Please design the lever that swings the looper, the curved blade that catches the needle threads under the cloth.

Datum is its pivot, seen from the operator's side, y up. The pivot is a steel shoulder screw, 8 mm in diameter, with a 12.1 mm shoulder; washers and a spring behind the lever take 4.1 mm of that. The lever's front runs on a flat steel frame. A ball joint on an M4 screw, entering from the front, drives it at (0, 34). The looper is 1 mm thick and lies on the back. Two M3 screws, threaded into a 3 mm clamp plate behind it, hold it, 40 and 48 mm from the pivot on a line 18° clockwise from the y axis. They must be turned from the front, and their heads may not stand out. It swings about 11° each way, 4,500 times a minute, with some 100 N at the ball. Oil comes from a can. 300 a year.

With a steel pivot and a steel frame against it, the lever can be its own bearing. I make it of phosphor bronze and ream the pivot hole to 8.05 mm, with no separate bush. Frame and washers cover both ends of that hole, so oil from the can would have no way in. A 2 mm oil hole at half the lever's thickness therefore leads into it from the hub's left edge, where the can reaches past the frame. It slants down by 30°, and so still falls by 19° at the end of the swing. It is drilled before the reaming, which takes off its burr.

Washers and spring leave 8 mm of the shoulder, so the lever is 8 mm thick. It is laser cut from plate and ground, because both faces bear.

Two arms grow from a 16 mm hub. One ends in a 10 mm eye tapped M4 for the ball joint; the other carries the looper. The space between them is filled in as far as the joint and the nearer looper screw, which ties them together. Even without that filling, the driving arm is 14.6 mm wide at the hub's edge: 100 N × 26 mm gives about 9 MPa. The oil hole lies below that section.

The two looper holes are countersunk from the front, so the M3 heads lie flush. Holes and threads are made in a jig, as their places set the looper's position.

The model, in FreeCAD:

```python
"""Looper rocker."""

from math import acos, atan2, cos, degrees, radians, sin

import FreeCAD as App
import Part
from FreeCAD import Vector

HUB = 8
ROCKER_ARM = 34
LOOPER_SEAT = 72
LOOPER_SCREWS = (40, 48)
OIL_HOLE = 2


def polar(r, angle, start=Vector(0, 0, 0)):
    return start + Vector(r * cos(radians(angle)), r * sin(radians(angle)), 0)


def web(a, da, b, db):
    """Two eyes and the tapered web between them."""
    d = b - a
    way, lean = degrees(atan2(d.y, d.x)), degrees(acos((da - db) / 2 / d.Length))
    a_right, a_left = polar(da / 2, way - lean, a), polar(da / 2, way + lean, a)
    b_right, b_left = polar(db / 2, way - lean, b), polar(db / 2, way + lean, b)
    outline = Part.Wire([
        Part.makeLine(a_right, b_right),
        Part.Arc(b_right, polar(db / 2, way, b), b_left).toShape(),
        Part.makeLine(b_left, a_left),
        Part.Arc(a_left, polar(da / 2, way + 180, a), a_right).toShape(),
    ])
    return Part.Face(outline).extrude(Vector(0, 0, HUB))


pivot = Vector(0, 0, 0)
arm_end = Vector(0, ROCKER_ARM, 0)
seats = [polar(r, LOOPER_SEAT) for r in LOOPER_SCREWS]
gusset = Part.Face(Part.makePolygon([pivot, seats[0], arm_end, pivot])).extrude(Vector(0, 0, HUB))

rocker = web(pivot, 16, arm_end, 10)
rocker = rocker.fuse(web(pivot, 16, seats[1], 10))
rocker = rocker.fuse(gusset).removeSplitter()

rocker = rocker.cut(Part.makeCylinder(8.05 / 2, HUB, pivot))
rocker = rocker.cut(Part.makeCylinder(4 / 2, HUB, arm_end))

# Seats for ISO 10642 screws.
head = 1.12 * 3
for seat in seats:
    rocker = rocker.cut(Part.makeCylinder(3.4 / 2, HUB, seat))
    rocker = rocker.cut(Part.makeCone(0, head, head, seat + Vector(0, 0, HUB - head)))

# Oil hole, slanting down from the hub's left edge into the pivot hole.
rocker = rocker.cut(Part.makeCylinder(OIL_HOLE / 2, 12, Vector(0, 0, HUB / 2), polar(1, 150)))

result = rocker
Part.show(result)
```
